Set screws lock two fine-threaded joints on a ball screw slide, and this small piece lies under each screw's tip so that the steel thread below isn't bruised. Both screws are M3, in holes with a 2.5 mm core. The tighter place is a lock nut, where only 3.5 mm lies between the crest of an M8 x 1 shaft thread and the outside; a screw 3 mm long must not stand out there, since it turns at 3,000 rpm. The other place is an M20 x 1 thread with more room. Each joint has to come apart for repair. The yearly need is 600.

The lock nut settles the thickness: 3.5 mm of depth less a 3 mm screw leaves 0.5 mm. The diameter is 2.4, so the disc drops through the 2.5 mm core with 0.05 mm all round.

Brass is softer than the steel threads. It takes the print of the thread's crests under the screw, grips them, and leaves them fit for use when the joint is undone. One disc suits both threads, because it shapes itself to either.

It is faced, turned and parted from free-cutting C360 rod, then tumbled to take off the burr that would jam it in the hole.

CAD program (OpenSCAD, mm):

```openscad
// Thread pad.

$fn = 96;

SLUG_D = 2.4;
SLUG_T = 0.5;

cylinder(d = SLUG_D, h = SLUG_T);
```
